Two upright guides, 43 mm apart across the feed, carry a cross pin that holds down the strip's end as it leaves a stamping die; at 20 dies a year, that makes 40 guides. Measured from the underside of the hardened 25 mm die plate in which they stand, on a flat backing, the pin's axis is 32 mm up and runs square to the feed. The pin is a hardened dowel, 4 m6 x 50, and must stay put by its fit alone. Spring-lifted strip pushes it up with no more than 20 N. A plate moves up and down around each guide through a slot 9 mm across the feed and 10 mm along it, and there is 20 mm of height above the die plate.

The guide is a small post that must hold a pin and not pull out. I make it from O1, sawn, milled, hardened and ground, 6 mm across the feed and 7 mm along it. That leaves about 1.5 mm all round in the moving plate's slot.

The pin's hole is drilled before hardening and jig ground after it to 3.99 mm, so that the 4 mm dowel presses in. About 1.5 mm of steel remains on each side of the hole, enough for 20 N but not for a heavier press fit. The guide ends 36 mm up, leaving 2 mm above the pin.

A heel at the foot, 1.5 mm out and 5 mm high, bears up against the die plate and takes the strip's push. The top end edges are rounded to 1 mm.

The part in CadQuery (millimetres):

```python
"""Exit guide."""

import cadquery as cq

DIE_T = 25
LIFT = 4
CORNER = 0.5
NOSE = 1
HEEL_W = 4
HEEL_OUT = 1.5
HEAD_H = 5
BRIDGE_D = 4
BRIDGE_Z, BRIDGE_SEAT_D, EXIT_GUIDE_H = DIE_T + LIFT + 1 + BRIDGE_D / 2, BRIDGE_D - 0.01, 11
EXIT_GUIDE_W, EXIT_GUIDE_L = 6, 7


def heel_width(width):
    return min(HEEL_W, width - 2 * CORNER)


height = DIE_T + EXIT_GUIDE_H

# side profile with the two top edges rounded
side = (
    cq.Workplane("YZ")
    .center(0, height / 2)
    .rect(EXIT_GUIDE_L, height)
    .extrude(EXIT_GUIDE_W, both=True)
    .edges("|X and >Z")
    .fillet(NOSE)
)

heel = cq.Workplane("XY", origin=(0, -(EXIT_GUIDE_L + HEEL_OUT) / 2, 0)).box(
    heel_width(EXIT_GUIDE_W), HEEL_OUT, HEAD_H, centered=(True, True, False)
)

bridge_seat = (
    cq.Workplane("YZ")
    .center(0, BRIDGE_Z)
    .circle(BRIDGE_SEAT_D / 2)
    .extrude(EXIT_GUIDE_W, both=True)
)

guide = (
    cq.Workplane("XY")
    .rect(EXIT_GUIDE_W, EXIT_GUIDE_L)
    .extrude(height)
    .edges("|Z")
    .fillet(CORNER)
    .intersect(side)
    .union(heel)
    .cut(bridge_seat)
)

result = guide
```
